Design the water passage of a vacuum feedthrough. Distances are from the flange's sealing face, along the axis.

- It runs unbroken through a 6.4 mm hole in a stainless flange, reamed 0.05 mm over the lot of tube in hand, and is fixed there 2.5 mm behind the sealing face.
- Each end enters a stainless fitting's socket, 6.5 mm in diameter and 7.9 mm deep. The socket mouths are 68.5 mm either side of the sealing face.
- All three joints are permanent and leak-tight, with no polymer or filler compound.
- A 4 mm cleaning rod must pass through.
- It carries water at 10 bar, with a margin of 4.
- Up to 15 N acts sideways, 102 mm from the sealing face on either side.
- The outside sees vacuum to 1e-8 mbar on one side of the flange, and 150 °C when baked.
- 500 are needed a year.

Bending and the cleaning rod pull the wall thickness in opposite directions. Seamless 304 tube of 6.35 mm with a 0.9 mm wall satisfies both, and it slips into the 6.5 mm sockets as stocked. Such tube may run 0.13 mm over size, too large for a fixed 6.4 mm hole, so each lot is measured and its flanges are reamed 0.05 mm larger.

Its bore is 4.55 mm. A 1.24 mm wall would leave 3.9 mm and stop the rod. The longest lever is 102 + 2.5 = 104.5 mm, so 15 N gives 15 × 104.5 / 18.5 mm³ = 85 MPa, against a yield of about 205 MPa. Hoop stress at 40 bar is 4 × 4.55 / 1.8 = 10 MPa.

The joints are welded. A tube that touched both socket floors would be 152.8 mm long. I take 1.5 mm off each end so that the welds can shrink freely, which gives 149.8 mm.

The stock is sawn, then both ends are faced square and given a 0.2 mm outside chamfer to enter the hole and sockets.

The part in CadQuery (millimetres):

```python
"""Tube, along z; z = 0 is one end, and the flange's sealing face is at z = 74.9."""

import cadquery as cq

EDGE = 0.2  # break of the outer edges
TUBE_D = 6.35  # each lot is measured before its flanges are reamed
TUBE_WALL = 0.9  # as stocked
REACH = 68.5  # from the sealing land to each weld boss
WELD_GAP = 1.5  # shrinkage room at the floor of each socket
SOCKET_DEPTH = 7.9
TUBE_IN_SOCKET = SOCKET_DEPTH - WELD_GAP
TUBE_L = 2 * (REACH + TUBE_IN_SOCKET)


tube = (
    cq.Workplane("XY")
    .circle(TUBE_D / 2)
    .extrude(TUBE_L)
    .edges("%CIRCLE")
    .chamfer(EDGE)
    .faces(">Z")
    .workplane()
    .hole(TUBE_D - 2 * TUBE_WALL)
)

result = tube
```
